Inside our autoclave, this wall parts the lagged 134 °C vessel from the service bay on its right and carries up to 2.5 kg of valves and electronics. 300 a year; damp air.

Datum: bench under the cabinet front's middle; x right, y back, z up, mm. Base: z 63, M5 from below at x 152, y 110 and 440. Rear cradle's return: x 138, y 520-542, M5 at y 529, z 110 and 535. Lagging reaches x 115.5, the door lock's block y 82, the top cover z 558.8. Behind that block the lock's steam cylinder runs on to y 130, and comes as near as x 141 at z 336.

Vessel fittings cross at z 300, y 122, 165, 208, 252, 310, 380, 480. The largest, a 24 mm hexagon seated at x 121, is tightened from the bay.

Bay-side units, M5, y/z: valves 124/190, 182/190, 106/105, 164/105, 441/235, 499/235; relays 325/438, 325/532, 380/438, 380/532; supply 475/383, 475/537; terminals 310/363, 310/407; fuses 362, 392, 422, each at 366 and 410. Board standoffs, 4.2 mm: y 120, 195, 270, z 435 and 525. Harnesses are tied alongside. M6 earth studs, welded to the bay side, y/z: 527/440, 215/135, 110/247, 266/262, 430/285.

This wall is a mounting board and a heat screen in one. I make it from 2 mm galvanised sheet, turret punched and bent. The zinc copes with damp air, and nobody sees the wall, so it needs no paint.

It stands 22.5 mm from the lagging, and that air gap keeps the vessel's warmth off the electronics. Top and bottom edges turn 22 mm into the bay. The lower one is the foot, with clinch nuts for the screws that come up through the base; the upper one stiffens the free edge. The wall starts at y 92, 10 mm behind the lock's block. The lock's steam cylinder passes the bay side with only 1 mm to spare, so I fix nothing to the wall there.

Seven 36 mm holes let the vessel's fittings through. The largest hexagon measures 24 / cos 30° = 27.7 mm over its corners, which leaves 4 mm all round for a socket. The closest holes still have 7 mm of sheet between them.

Units are screwed on from the bay, when the back can't be reached, so their holes take clinch nuts. Pairs of 6 x 3 mm slots hold the cable ties. The earth studs are welded on, so they need no holes.

The part in CadQuery (millimetres):

```python
"""Partition."""

import cadquery as cq

FLOOR = 60
SHEET = 2
BASE_T = 3
LIP = 22
DECK = FLOOR + BASE_T
AXIS_Z = 300
PORTS = {"air": 165, "gauge": 252, "steam": 380, "lock": 122, "probe": 208}  # y
PODS = {"sensor": 310, "power": 480}
WALL_X, WALL_Y, WALL_TOP, CRADLE_Y = 140, 92, 550, 540
VALVES = [(153, 190), (135, 105), (470, 235)]  # y, z
BOARD = (195, 480)
BOARD_HOLES = [(x, y) for x in (-75, 0, 75) for y in (-45, 45)]
RELAYS = [(y, 485) for y in (325, 380)]
SUPPLY, TERMINALS = (475, 460), (310, 385)
FUSES = [(y, 388) for y in (362, 392, 422)]
WALL_TIES = {  # y, z, the way of the bundle
    "mains": (508, 348, "Y"), "heaters": (435, 345, "Y"), "mid": (275, 340, "Y"), "cross": (215, 345, "Y"), "over": (418, 536, "Y"),
    "loads": (186, 390, "Z"), "down": (186, 262, "Z"), "front": (235, 225, "Y"), "rear": (385, 235, "Y"), "edge": (508, 265, "Y"),
    "pumps": (418, 175, "Z"), "sensors": (245, 395, "Z"), "lock": (112, 410, "Z")}
M5_CLEAR = 5.5
CLINCH_HOLE = 6.4
WALL_FOOT_SCREWS = [(WALL_X + 12, y) for y in (110, 440)]
WALL_EDGE_SCREWS = [(CRADLE_Y - 11, z) for z in (110, 535)]
VALVE_HOLES, RELAY_HOLES, SUPPLY_HOLES, TERMINAL_HOLES = (
    [(side * x, side * y) for side in (-1, 1)] for x, y in ((29, 0), (0, 47), (0, 77), (0, 22)))
WALL_SCREWS = [(y + dy, z + dz) for units, row in ((VALVES, VALVE_HOLES), (RELAYS, RELAY_HOLES), ([SUPPLY], SUPPLY_HOLES),
                                                  ([TERMINALS, *FUSES], TERMINAL_HOLES))
               for y, z in units for dy, dz in row]


def holes(places, d):
    """Round holes through the upright sheet, at y, z."""
    return cq.Workplane("YZ", origin=(x, 0, 0)).pushPoints(places).circle(d / 2).extrude(SHEET)


def tie_slots(way):
    """Pairs of slots for the ties whose bundles run along way."""
    ties = [(y, z) for y, z, w in WALL_TIES.values() if w == way]
    if way == "Y":
        places, size = [(y, z + side * 4) for y, z in ties for side in (-1, 1)], (6, 3)
    else:
        places, size = [(y + side * 4, z) for y, z in ties for side in (-1, 1)], (3, 6)
    return cq.Workplane("YZ", origin=(x, 0, 0)).pushPoints(places).rect(*size).extrude(SHEET)


x = WALL_X - SHEET
width = CRADLE_Y - WALL_Y

# Bent sheet with a lip at the top and the bottom
inside = (
    cq.Workplane("XY", origin=(WALL_X, WALL_Y, DECK + SHEET))
    .box(LIP - SHEET, width, WALL_TOP - DECK - 2 * SHEET, centered=False)
    .edges("|Y and <X").fillet(SHEET)
)
part = (
    cq.Workplane("XY", origin=(x, WALL_Y, DECK))
    .box(LIP, width, WALL_TOP - DECK, centered=False)
    .edges("|Y and <X").fillet(2 * SHEET)
    .cut(inside)
)

foot_holes = (
    cq.Workplane("XY", origin=(0, 0, DECK))
    .pushPoints(WALL_FOOT_SCREWS).circle(CLINCH_HOLE / 2).extrude(SHEET)
)
result = (
    part
    .cut(holes([(y, AXIS_Z) for y in (PORTS | PODS).values()], 36))
    .cut(holes(WALL_EDGE_SCREWS, M5_CLEAR))
    .cut(foot_holes)
    .cut(holes(WALL_SCREWS, CLINCH_HOLE))
    .cut(holes([(BOARD[0] + dy, BOARD[1] + dz) for dy, dz in BOARD_HOLES], 4.2))
    .cut(tie_slots("Y"))
    .cut(tie_slots("Z"))
)
```
